Dusty air must go through a pleated filter cartridge and not round it. The cartridge measures 90 × 36 × 11 mm, with 2 mm corner radii, and sits in a moulded pocket 9 mm deep that leaves a gap of 2 mm on all four sides. The fan draws with up to 1,300 Pa across this gap. The seal travels with the cartridge, which the owner pushes in and pulls out by hand, and 100,000 are needed a year.

A gap with drafted walls and a paper cartridge calls for something soft that follows both. I choose semi-closed-cell EPDM foam, which becomes nearly airtight when squeezed by about 30 %; an open-cell foam would let far more air through.

The ring is 3 mm wide, so the 2 mm gap squeezes it by a third. Its inside is the cartridge's own outline, 90 × 36 mm with 2 mm corners, and it is glued there. The outside is 96 × 42 mm with 5 mm corners, which keeps the width the same round the bends.

It is die cut from 3 mm sheet. That fills only part of the pocket's depth, so the cartridge still slides in by hand.

The model, in CadQuery:

```python
"""Filter seal. It fills the gap round the filter."""

import cadquery as cq

filter_w = 90
filter_l = 36
filter_seal_w = 3
filter_seal_t = 3

opening = (
    cq.Workplane("XY")
    .rect(filter_w, filter_l)
    .extrude(filter_seal_t)
    .edges("|Z")
    .fillet(2)
)

seal = (
    cq.Workplane("XY")
    .rect(filter_w + 2 * filter_seal_w, filter_l + 2 * filter_seal_w)
    .extrude(filter_seal_t)
    .edges("|Z")
    .fillet(2 + filter_seal_w)
    .cut(opening)
)

result = seal
```
